- Joins the feet of two landing legs on one side of a drone and lets it slide over grass and gravel.
- Datum: the middle of the skid, with y along it.
- Legs: 2 mm plates at y = ±65.4, each 25.6 degrees off square to the skid. Each holds it in a rubber grommet with a 6 mm bore, 4.8 mm long, which has to be threaded on from the end.
- Rubber end caps for 6 mm round, 5 mm deep, finish the ends.
- The skid's axis lies 7 mm above flat ground; the ends must not dig in.
- Worst load: a stone midway between the legs takes one foot's landing force, 140 N.
- 600 a year.

The grommets and caps call for 6 mm round, and plain rod is the simplest thing that fills them. With 140 N in the middle of a 131 mm span the moment is 4.6 N m; over a modulus of 21.2 mm³ that is 216 MPa. 6061-T6 yields at 276, so it holds. Twice that load, both feet's share on one stone, would bend it.

Both ends turn up by 27 degrees so that they ride over grass. The bends start at y = ±71, which leaves the grommets on straight rod. Their radius is 24 mm: over a grommet's 4.8 mm such a bend departs from straight by only 0.12 mm, so the rubber slides past it. A straight 13 mm tip follows, more than the cap's 5 mm, and its end stands 8.5 mm above the middle.

The model, in build123d:

```python
"""Skid. A rod along y with both ends turned up."""

import math
from build123d import *

SKID_D, SKID_HALF, SKID_BEND_R, SKID_BEND, SKID_TIP = 6, 71, 24, 27, 13


def sin(a):
    return math.sin(math.radians(a))


def cos(a):
    return math.cos(math.radians(a))


SKID_END = (SKID_HALF + SKID_BEND_R * sin(SKID_BEND) + SKID_TIP * cos(SKID_BEND), SKID_BEND_R * (1 - cos(SKID_BEND)) + SKID_TIP * sin(SKID_BEND))

with BuildPart() as part:
    with BuildLine(Plane.YZ) as path:
        middle = Line((-SKID_HALF, 0), (SKID_HALF, 0))
        for way in (1, -1):
            bend = JernArc((way * SKID_HALF, 0), (way, 0), SKID_BEND_R, way * SKID_BEND)
            Line(bend @ 1, (way * SKID_END[0], SKID_END[1]))
    wire = path.wire()
    with BuildSketch(Plane(wire @ 0, z_dir=wire % 0)):
        Circle(SKID_D / 2)
    sweep(path=wire)

result = part.part
```
